Clamped on a drill of 5 to 13 mm, this collar lets the user turn it over by exactly half a turn, within 0.5°, to grind the second lip. Two steel rods with M4 ends stand out from it on opposite sides, on one line through its axis, which is the datum; one of them screws through to pinch the drill, and either may hang in a slot that fixes the angle. For setting, the collar stands upright in a window 19.7 mm wide; it is handled constantly among grit, and 4,000 are wanted each year.

Accuracy rests on the two threads being in line, so both are drilled and tapped along one diameter. The pinching rod pushes the drill against the far side of the bore. A thin drill then lies off centre, but still on the rods' line, so the half turn holds for every size.

The bore is 13.5 mm, to pass a 13 mm drill. Round bar of 28 mm leaves 7.25 mm of wall for each M4 thread, almost two diameters. That alone doesn't keep the rods square: an ordinary M4 fit (6H/6g) has up to 0.23 mm of play, which lets a loose rod lean by up to 1° before the flanks bind, twice the 0.5° allowed. Tightening seats the pinching rod on the flanks of its thread. The other rod must be held in a jig, in line with the opposite thread, while thread-locking compound sets round it.

Two flats 19.5 mm apart fit the window with 0.2 mm of play and leave 3 mm of wall beside the bore. They run parallel to the threads, so the rods stand upright in the window.

The collar is 15 mm long, turned from free-cutting steel, milled, tapped and chromed against wear and rust, with the threads masked.

CAD program (FreeCAD, mm):

```python
"""Collar."""

import FreeCAD as App
import Part
from FreeCAD import Vector

COLLAR_D = 28
COLLAR_FLATS = 19.5
COLLAR_BORE = 13.5
COLLAR_LENGTH = 15
COLLAR_TAP = 4  # M4, through both walls

start = Vector(0, 0, -COLLAR_LENGTH / 2)
ring = Part.makeCylinder(COLLAR_D / 2, COLLAR_LENGTH, start).cut(
    Part.makeCylinder(COLLAR_BORE / 2, COLLAR_LENGTH, start)
)
# Turn the axis from Z to X, with the seams on the Y side
ring.Placement = App.Placement(Vector(0, 0, 0), App.Rotation(Vector(1, 1, 1), 120))

flats = Part.makeBox(
    COLLAR_LENGTH + 1,
    COLLAR_FLATS,
    COLLAR_D + 1,
    Vector(-(COLLAR_LENGTH + 1) / 2, -COLLAR_FLATS / 2, -(COLLAR_D + 1) / 2),
)
body = ring.common(flats)

tapped = Part.makeCylinder(COLLAR_TAP / 2, COLLAR_D + 1, Vector(0, 0, -(COLLAR_D + 1) / 2))

result = body.cut(tapped)
Part.show(result)
```
